Please design the left side member of a pedalboard frame, 10,000 a year. Measure x inward from its outer face and y rearward from mid-length.

Four aluminium slats end at x = 3.3 mm. Each end is a box 18.7 mm high, 26 mm wide, at y = ±20 to ±46 and ±134 to ±160. Their 3 mm floors have 4.4 mm holes at x = 14.5, y = −153, ±139, ±41 and ±27. A 2 mm flange widens each slat's top to 50 mm, reaching y = ±70 or ±110. The member joins the slats, carries them from below and hides their cut ends. Tape on the slats starts at x = 20.5.

From below, an M4 screw holding a 14 mm foot enters at (12, −146). An M12 sleeve with a 16 mm hexagon, which holds the rear foot, enters at (12, 150), tightened to 10 N m.

Each slat joint may see 390 N of pull, or 460 N at the sleeve, which also brings 8.2 N m from sideways shoves. Use is indoors and in bags. Colour: black.

One constant section can carry, cover and join the slats, so the rail is an extruded channel, sawn to 320 mm. 6061-T6 suits the clamped and countersunk lower flange, which is 2.5 mm thick and 21 mm wide. The top flange is 2 mm thick and stops at x = 20, just short of the tape. Between them the opening is 19.5 mm: 0.8 mm over the slat, about 0.5 mm once all four faces are powder coated.

Blind rivets from below need no access inside the box. Their seven holes are 4.4 mm, countersunk at 120° for 7.5 mm heads. The heads lie 0.2 mm below the face because the foot and the sleeve's hexagon overlap some of them and must bear flat. The foot screw gets a 4.5 mm hole and the sleeve 12.5 mm.

Inner corners and flange edges have a 0.4 mm radius for the die; the outer corners have 2 mm. Eight shallow grooves, two side holes and three spare 6 mm flange holes complete it.

The part in CadQuery (millimetres):

```python
"""Left rail."""

import cadquery as cq

width, depth = 600, 320
slat_count = 4
die_r = 0.4  # least corner radius of the extrusion
rail_w, rail_h, rail_t, rail_r = 21, 24, 2.5, 2
cap_w, cap_t = 20, 2  # top flange
groove_count, groove_pitch, groove_first = 8, 2, 4
groove_r, groove_depth = 0.6, 0.4
foot_in, row_in = 12, 14.5  # the feet and the row of flange holes, from the outer wall
foot_end, leg_end = 14, 10  # the front foot and the rear foot, from the rail's ends
spare_d, side_hole_y = 6, 85
spare_ys = (-54, 10, 18)  # spare flange holes
slat_w = 50
slat_pitch = (depth - slat_w) / (slat_count - 1)
rivet_ys = (7, 21)  # from the box's outer face
bush_hole_d = 12.5
rivet_head_d = 7.5
rivet_angle = 120
rivet_hole_d = 4.4  # the standard's 4.2 after coating; the shank swells to fill it
rivet_sink = 0.2  # the head lies below the face, so that the foot and the sleeve bear flat
screw_hole_d = 4.5
foot_y = depth / 2 - foot_end
leg_y = depth / 2 - leg_end
SIDES = (-1, 1)  # every pair is listed left, then right
frame_holes = [(s * (width / 2 - row_in), y) for y in rivet_ys for s in SIDES]
rear_holes = [(x, y) for x, y in frame_holes if y > leg_end]
riveted = [(i, x, y) for i in range(slat_count) for x, y in (frame_holes if i < slat_count - 1 else rear_holes)]


def deck_y(i, y):
    """From the middle of the deck, for y on slat i from the front. The slats' flanges face each other in pairs."""
    return (i - (slat_count - 1) / 2) * slat_pitch + (-1) ** i * (y - slat_w / 2)


rail_rivets = [(row_in, deck_y(i, y)) for i, x, y in riveted if x < 0]
flange_holes = [(foot_in, -foot_y, screw_hole_d), (foot_in, leg_y, bush_hole_d), *[(row_in, y, spare_d) for y in spare_ys]]


def rail_section():
    outline = [
        (0, 0),
        (rail_w, 0),
        (rail_w, rail_t),
        (rail_t, rail_t),
        (rail_t, rail_h - cap_t),
        (cap_w, rail_h - cap_t),
        (cap_w, rail_h),
        (0, rail_h),
        (0, 0),
    ]
    grooves = [(groove_first + i * groove_pitch, rail_h + groove_r - groove_depth) for i in range(groove_count)]
    return (
        cq.Sketch()
        .polygon(outline)
        .push(grooves)
        .circle(groove_r, mode="s")
        .reset()
        .vertices("not <X")
        .fillet(die_r)
        .reset()
        .vertices("<X")
        .fillet(rail_r)
        .reset()
    )


rail = cq.Workplane("XZ").placeSketch(rail_section()).extrude(depth / 2, both=True)

# rivet holes, countersunk from below
rail = rail.cut(cq.Workplane("XY").pushPoints(rail_rivets).circle(rivet_head_d / 2).extrude(rivet_sink))
underside = cq.Workplane(cq.Plane(origin=(0, 0, rivet_sink), xDir=(1, 0, 0), normal=(0, 0, -1)))
rail = (
    rail.copyWorkplane(underside)
    .pushPoints([(x, -y) for x, y in rail_rivets])
    .cskHole(rivet_hole_d, rivet_head_d, rivet_angle, depth=rail_t)
)

for x, y, d in flange_holes:
    rail = rail.cut(cq.Workplane("XY").moveTo(x, y).circle(d / 2).extrude(rail_t))

side_holes = (
    cq.Workplane("YZ")
    .pushPoints([(-side_hole_y, rail_h / 2), (side_hole_y, rail_h / 2)])
    .circle(spare_d / 2)
    .extrude(rail_t)
)
rail = rail.cut(side_holes)

result = rail
```
